Running on a fixed 1.5 mm pin, this compound gear is the last reduction step before a servo's output. Heights are from its underside, in mm. It is driven at 11/42 speed by an 11-tooth, module 0.25 pinion 6.7 away (height 3.3 to 5.75) and drives a 45-tooth, module 0.3 wheel 8.85 away on the other side (0.05 to 3.35, tip radius 6.84) at 14/45 speed, with a stem of 3.25 radius above that wheel; thrust faces lie at −0.05 and 5.85, and below height 3.3 the driving gear has a hub of 3.7 radius. At stall the driven teeth push with 162 N and the driving ones with 70 N, in grease, for 30,000 servos a year; we can't hob below module 0.3 or ream below 2 mm.

The two speed ratios fix 42 teeth at module 0.25 and 14 at module 0.3. The fine wheel is below our finest hob, and the pinion ends against it, which leaves a hob no run-out, so the whole gear is metal injection moulded in 16MnCr5. The bore is broached to 1.51 mm and the gear case-hardened for the high flank pressure.

The pinion points down and is 3.65 mm long, so it covers the driven wheel's whole face. The wheel lies on top, above that wheel and the neighbouring hub. Its tip radius of 5.45 mm clears the stem by 8.85 − 5.45 − 3.25 = 0.15 mm.

The bore runs the full 5.75 mm, because the two tooth loads act at different heights and try to tip the gear on its pin. A dish 0.7 mm deep thins the wheel's web to 1.4 mm. It leaves a 4 mm hub at full height for the thrust face and the mould's gate.

The part in build123d (millimetres):

```python
"""Third gear."""

import math
from collections import namedtuple
from build123d import *

DRAFT = 0.5
Mesh = namedtuple("Mesh", "module pinion wheel shift centres backlash pinion_tip wheel_tip")
PIN_PITCH, OUTPUT_PITCH = 6.7, 8.85
MESH_3 = Mesh(0.25, 11, 42, 0.6, PIN_PITCH, 0.025, 1.75, 5.45)
MESH_4 = Mesh(0.3, 14, 45, 0.7, OUTPUT_PITCH, 0.015, 2.59, 6.84)
PRESSURE_ANGLE = math.radians(20)
ROOT_FILLET = 0.4  # modules, between flank and root
CENTRE_PIN = (1.5, 12.3)
PIN_PLAY = 0.01
BORE_CHAMFER = 0.1
THIRD_FACE = 2.1
THIRD_H = 5.75
DISH_D, DISH_HUB_D, DISH_DEPTH = 8.2, 4.0, 0.7  # in the third wheel


def up(z):
    return Plane.XY.offset(z)


def down(z):
    return Plane((0, 0, z), x_dir=(1, 0, 0), z_dir=(0, 0, -1))


def drafted(sketch, height, angle=DRAFT, end_r=0):
    """The sketch extruded with its walls leaning in, and its far edges rounded by end_r."""
    solids = []
    for face in sketch.faces():
        with BuildPart() as prism:
            extrude(face, height)
            draft(prism.faces().filter_by(lambda f: abs(f.normal_at().Z) < 0.5), Plane(face), angle)
            if end_r:
                fillet(prism.faces().sort_by(Axis(Plane(face).location))[-1].edges(), end_r)
        solids.append(prism.part.solid())
    return solids


def involute(angle):
    return math.tan(angle) - angle


def gear_section(plane, module, teeth, shift, root, tip, thinning, start):
    """Involute teeth with round roots; the first tooth points to the angle start."""
    base = module * teeth / 2 * math.cos(PRESSURE_ANGLE)
    foot = root + module / 4
    gap = (math.pi / 2 - 2 * shift * math.tan(PRESSURE_ANGLE) + thinning / module) / teeth - involute(PRESSURE_ANGLE)
    flank = []
    for k in range(8):
        r = foot + (tip + module / 20 - foot) * (k / 7) ** 1.5
        angle = gap + involute(math.acos(min(1, base / r)))
        flank.append((r * math.cos(angle), r * math.sin(angle)))
    other = [(x, -y) for x, y in flank]
    with BuildSketch() as space:
        with BuildLine():
            Spline(*flank)
            Spline(*other)
            ThreePointArc(flank[0], (root, 0), other[0])
            Polyline(flank[-1], (tip + module, 0), other[-1])
        make_face()
        fillet(space.vertices().sort_by(Axis.X)[:2], ROOT_FILLET * module)
    with BuildSketch(plane) as section:
        Circle(tip)
        with PolarLocations(0, teeth, start + 180 / teeth):
            add(space.sketch, mode=Mode.SUBTRACT)
    return section.sketch


def pinion_section(plane, mesh):
    """Its roots clear the wheel's tips by 0.3 module."""
    root = mesh.centres - mesh.wheel_tip - 0.3 * mesh.module
    return gear_section(plane, mesh.module, mesh.pinion, mesh.shift, root, mesh.pinion_tip, 0, 0)


def wheel_shift(mesh):
    """The wheel takes the shift that the centre distance asks for."""
    teeth = mesh.pinion + mesh.wheel
    working = math.acos(mesh.module * teeth / 2 * math.cos(PRESSURE_ANGLE) / mesh.centres)
    return (involute(working) - involute(PRESSURE_ANGLE)) * teeth / (2 * math.tan(PRESSURE_ANGLE)) - mesh.shift


def wheel_section(plane, mesh, toward=180):
    """The wheel takes all the backlash; a gap points toward its pinion."""
    shift = wheel_shift(mesh)
    root = mesh.module * (mesh.wheel / 2 - 1.25 + shift)
    return gear_section(plane, mesh.module, mesh.wheel, shift, root, mesh.wheel_tip, mesh.backlash, toward + 180 / mesh.wheel)


def bore_section(pin, foot, top):
    """Half of a running bore for that pin, with a lead-in at each end."""
    r, c = (pin[0] + PIN_PLAY) / 2, BORE_CHAMFER
    with BuildSketch(Plane.XZ) as section:
        Polygon((0, foot), (r + c, foot), (r, foot + c), (r, top - c), (r + c, top), (0, top), align=None)
    return section.sketch


with BuildPart() as gear:
    extrude(pinion_section(up(0), MESH_4), THIRD_H - THIRD_FACE)
    extrude(wheel_section(up(THIRD_H - THIRD_FACE), MESH_3), THIRD_FACE)
    with BuildSketch(down(THIRD_H), mode=Mode.PRIVATE) as plan:
        Circle(DISH_D / 2)
        Circle(DISH_HUB_D / 2, mode=Mode.SUBTRACT)
    add(drafted(plan.sketch, DISH_DEPTH, 10, 0.3), mode=Mode.SUBTRACT)
    revolve(bore_section(CENTRE_PIN, 0, THIRD_H), Axis.Z, mode=Mode.SUBTRACT)

result = gear.part
```
